- Fitted to the inner face of a wafer pod's door, this part presses 25 wafers back into their shelves while the door is shut.
- Datum: the centre of the door's outer face; depths run into the pod.
- Wafers: 300 mm across, 0.775 mm thick, 10 mm apart; the stack's middle is 2.1 mm below the datum. Their front edges lie 16 mm deep, or up to 1.1 mm deeper with play and bow.
- Support: two upright ledges, 1.8 mm wide and 260 mm tall, at x ±37, with their tops 14 mm deep.
- Fixing points: four pins, 3.08 mm across and 4 mm long, on shoulders 14 mm deep, at x ±30 and 131 mm above and below the stack's middle.
- Room: a channel 84 x 275 mm, free for 11 mm behind the ledges.
- Force: at least 1 N on every wafer.
- Must drain charge, and not shed or outgas; washed and dried.
- 1,000 a year.

Each wafer needs its own spring, but 25 loose springs would be slow to fit and could shed. One ladder does it: a plate 82 x 270 mm and 1.4 mm thick, with 26 slots that leave 25 leaves, each 6.4 mm wide.

The leaves span 72 mm between the ledges. Taken as freely supported, with E = 4 GPa, 48EI/L³ gives 0.75 N/mm. Each seat stands 3 mm into the wafer's place; after 1.1 mm of play and bow, 1.9 mm remain, or 1.4 N. At the full 3 mm the stress is about 19 MPa, low enough for a spring that stays loaded. The side rails may stiffen the leaves, so the force needs measuring.

A post on each leaf has a notch with a 1 mm floor and sloping sides, which guides the 0.775 mm edge to its height. Four raised eyes press onto the pins, so no metal faces the wafers.

Dissipative PEEK wears little, outgasses little and drains charge. All slots and notches draw straight out of a two-part mould.

The model, in build123d:

```python
"""Wafer restraint. Each leaf spans the door's two ledges, at 0.75 N/mm, and is drawn free. A wafer bends it PRELOAD, less 1.1 of play and bow in the pod: 1.4 N.
The origin lies RESTRAINT_AT into the pod from the centre of the door's outer face, level with the ledges' tops; y points up and z into the pod."""

from build123d import *

FACE_Y = 166
DOOR_Z = 166.5
WAFER_D = 300
WAFER_T = 0.775
WAFERS = 25
WAFER_Z = 44
SLOT_PITCH = 10
STACK_Z = WAFER_Z + (SLOT_PITCH * (WAFERS - 1) + WAFER_T) / 2 - DOOR_Z
RESTRAINT_AT, RESTRAINT_T, LEAF_SPAN, PRELOAD, EYE_H = 14, 1.4, 72, 3, 4
RESTRAINT_EYES = [(x, STACK_Z + z) for x in (-30, 30) for z in (-131, 131)]
XY = Plane.XY
CENTRE = [(0, 0)]


def flank(x, y=0, z=0):
    """An upright plane that faces right; its sketches read y, z."""
    return Plane((x, y, z), (0, 1, 0), (1, 0, 0))


def level(z, x=0, y=0):
    return Plane((x, y, z))


def row(count, pitch):
    return [(k - (count - 1) / 2) * pitch for k in range(count)]


def spots(plane, points):
    return [plane.location * Pos(*point) for point in points]


def pad(plane, outline, depth, at=CENTRE, draft=0, edge=0, mode=Mode.ADD):
    """Extrudes an outline from a plane at each point; draft narrows it, and edge rounds its far end."""
    with BuildPart(mode=Mode.PRIVATE) as feature:
        with BuildSketch():
            if isinstance(outline, list):
                Polygon(*outline, align=None)
            elif not isinstance(outline, tuple):
                Circle(outline / 2)
            elif len(outline) == 2:
                Rectangle(*outline)
            elif 2 * outline[2] >= min(outline[:2]):
                SlotOverall(max(outline[:2]), min(outline[:2]), rotation=90 * (outline[1] > outline[0]))
            else:
                RectangleRounded(*outline)
        extrude(amount=abs(depth), dir=(0, 0, 1), taper=draft)
        if edge > 0:
            fillet(feature.edges().group_by(Axis.Z)[-1], edge)
    solid = feature.part if depth > 0 else feature.part.mirror(XY)
    add([spot * solid for spot in spots(plane, at)], mode=mode)


def cut(plane, outline, depth, at=CENTRE, draft=0, edge=0):
    pad(plane, outline, depth, at, draft, edge, Mode.SUBTRACT)


seat, leaves = FACE_Y - WAFER_D / 2 - RESTRAINT_AT + PRELOAD, [STACK_Z + z for z in row(WAFERS, SLOT_PITCH)]
with BuildPart() as restraint:
    pad(XY, (LEAF_SPAN + 10, 270, 7), RESTRAINT_T, [(0, STACK_Z)])
    cut(XY, (LEAF_SPAN, 3.6, 1.8), RESTRAINT_T, [(0, STACK_Z + z) for z in row(WAFERS + 1, SLOT_PITCH)])
    pad(level(RESTRAINT_T), (2, 6), seat + 1.3 - RESTRAINT_T, [(0, z) for z in leaves], draft=1)
    cut(flank(-2), [(-2.6, seat + 1.5), (-0.5, seat), (0.5, seat), (2.6, seat + 1.5)], 4, [(z, 0) for z in leaves])  # notches
    pad(level(RESTRAINT_T), 6, EYE_H - RESTRAINT_T, RESTRAINT_EYES, draft=1)
    cut(XY, 3, EYE_H, RESTRAINT_EYES)

result = restraint.part
```
